A 12 V lead battery rides in a closed box on a frame that turns any way up. A tray holds its foot; this part holds it down.

The battery is 151 mm long, 98 mm wide and 95 mm high and weighs 3.7 kg. Measured from the middle of its top, two bare terminals stand 5 mm high at 60 mm along and 30 mm to either side. Two M6 bolts screw down into the tray on the long centreline, 85 mm either way from the middle. Between the battery's top and the lid there are 11.7 mm, which must also hold a 1.6 mm washer and a 4 mm bolt head. The box's wall is 18 mm beyond one of the bolts.

If the part slips or is dropped while the battery is changed, it must do no harm. 40 a year.

A metal strap dropped across the terminals would short a lead battery, so the bar is acetal, which can't conduct. That also saves a coating.

It runs along the centreline from bolt to bolt. At 20 mm wide it passes between the terminals with almost 17 mm to spare on each side. With the box upside down the battery's 36 N hangs on it. Taken at the middle of the 170 mm span, that is 1.5 Nm on 83 mm³, or 18 N/mm², which leaves acetal a good reserve for jolts. The height under the lid allows about 6 mm; 5 mm leaves 1 mm free above the bolt heads.

The ends are round about the bolts, 190 mm overall, so they stay clear of the wall. Two 6.6 mm holes complete it. A flat outline like this is laser cut from sheet in one pass.

CAD program (CadQuery, mm):

```python
"""Battery clamp."""

import cadquery as cq

CLAMP_L = 190
CLAMP_W = 20
CLAMP_T = 5
CLAMP_BOLT = 85

CLAMP_HOLES = [(-CLAMP_BOLT, 0), (CLAMP_BOLT, 0)]

clamp = (
    cq.Workplane("XY")
    .slot2D(CLAMP_L, CLAMP_W)
    .pushPoints(CLAMP_HOLES)
    .circle(6.6 / 2)
    .extrude(CLAMP_T)
)

result = clamp
```
